A needle carrier hangs under this hub, which turns on a fixed spindle; 1,500 are needed each year. Heights are from the carrier's face, angles from the needle's direction. Two ball bearings, 21 mm outside and 5 wide, start at 1.5 and 14.7 mm; a wave spring, 20.6 mm outside and 1.5 high, lies on the lower one and pushes it down until its ring is bonded. The carrier has a 20.96 mm spigot 1.3 mm high, M2.5 screws on a 25 mm circle at 84, 145 and 260 degrees, and a 2 mm dowel at 320. A 2 mm pitch belt, 4 mm wide, runs at 15.6 to 19.6 mm from a 12-tooth pinion and must turn the hub at a quarter of its speed. A fixed lug 17 mm from the axis, at height 3.5, ends the travel when it meets a pin that stands out of the hub at 70 degrees. The needle pushes up with 30 N, 97 mm out.

A quarter of the pinion's speed means 48 teeth, so the hub is 30 mm across. The needle's push loads each bearing with 30 x 97 / 13.2 = 220 N. Between the lower bearing and the M2.5 threads only about 0.7 mm of wall is left, which rules out plastic; 6061-T6 aluminium is used.

- The hub is turned and bored from both ends, 20 mm long.
- The upper seat is 0.01 mm under the bearing's size, for a press fit. The lower one is 0.03 over, so that the spring can move the ring before it is bonded.
- Between them the bore narrows to 18.5 mm. Its lower shoulder, at 8 mm, backs the spring.
- The lower seat's mouth also centres the carrier's spigot.
- Belt grooves are milled only in the top 4.6 mm, which leaves full wall round the threads.
- A radial hole at height 3.5 takes a 2 mm pin that meets the lug.

The model, in CadQuery:

```python
"""Hub."""

import math
import cadquery as cq

PITCH = 2
BELT_LAND = 0.254
GROOVE_D = 1.12
GROOVE_DEPTH = 0.76
TEETH_W = 4.6
HUB_TEETH = 48
PRESS = 0.02
PIN_D = 2
SEAT_FIT = 0.01
HUB_L = 20
HUB_BEARING = (12, 21, 5)
HUB_BEARINGS = (1.5, 14.7)
PRELOAD_SPRING, BOND_GAP = (18, 20.6, 1.5), 0.03  # a wave spring under the hub's shoulder sets the preload, and the lower outer ring is bonded where it comes to rest
HUB_SCREW_R, HUB_SCREW_ANGLES = 12.5, (84, 145, 260)
HUB_DOWEL = 320
DOWEL_IN = 4
STOP_ANGLE = 70
STOP_Z = 3.5
STOP_R = 12


def polar(r, angle):
    return r * math.cos(math.radians(angle)), r * math.sin(math.radians(angle))


def drill(body, plane, spots, d, depth):
    """Flat-bottomed holes from that plane; a positive depth runs along its normal."""
    return body.cut(cq.Workplane(plane).pushPoints(spots).circle(d / 2).extrude(depth))


def turned(*points):
    """Revolves the half section (radius, z) about Z."""
    return cq.Workplane("XZ").polyline(points).close().revolve(360, (0, 0, 0), (0, 1, 0))


def pitch_r(teeth):
    return teeth * PITCH / (2 * math.pi)


def tip_r(teeth):
    return round(pitch_r(teeth) - BELT_LAND, 2)


def groove_r(teeth):
    """Radius of the circle that the grooves' centres lie on."""
    return tip_r(teeth) - GROOVE_DEPTH + GROOVE_D / 2


def grooves(teeth, z, width):
    return (
        cq.Workplane("XY", origin=(0, 0, z))
        .polarArray(groove_r(teeth) + 0.2, 0, 360, teeth)
        .slot2D(0.4 + GROOVE_D, GROOVE_D)
        .extrude(width)
    )


drilled = True

r, seat, (lower, upper) = tip_r(HUB_TEETH), (HUB_BEARING[1] - SEAT_FIT) / 2, HUB_BEARINGS
slip, shoulder, waist = (HUB_BEARING[1] + BOND_GAP) / 2, lower + HUB_BEARING[2] + PRELOAD_SPRING[2], HUB_BEARING[1] / 2 - 1.25
holes = [polar(HUB_SCREW_R, a) for a in HUB_SCREW_ANGLES]

hub = turned(
    (slip + 0.3, 0), (r - 0.4, 0), (r, 0.4), (r, HUB_L),
    (seat + 0.3, HUB_L), (seat, HUB_L - 0.3), (seat, upper), (waist, upper),
    (waist, shoulder), (slip, shoulder), (slip, 0.3),
)
hub = hub.cut(grooves(HUB_TEETH, HUB_L - TEETH_W, TEETH_W))
if drilled:
    bottom = cq.Plane.XY()
    hub = drill(hub, bottom, holes, 2.5, 5.5)
    hub = drill(hub, bottom, holes, 2.05, 7)
    hub = drill(hub, bottom, [polar(HUB_SCREW_R, HUB_DOWEL)], PIN_D - PRESS, DOWEL_IN + 0.5)
    stop = cq.Plane(origin=(*polar(STOP_R, STOP_ANGLE), STOP_Z), xDir=(0, 0, 1), normal=(*polar(1, STOP_ANGLE), 0))
    hub = drill(hub, stop, [(0, 0)], PIN_D - PRESS, r)

result = hub
```
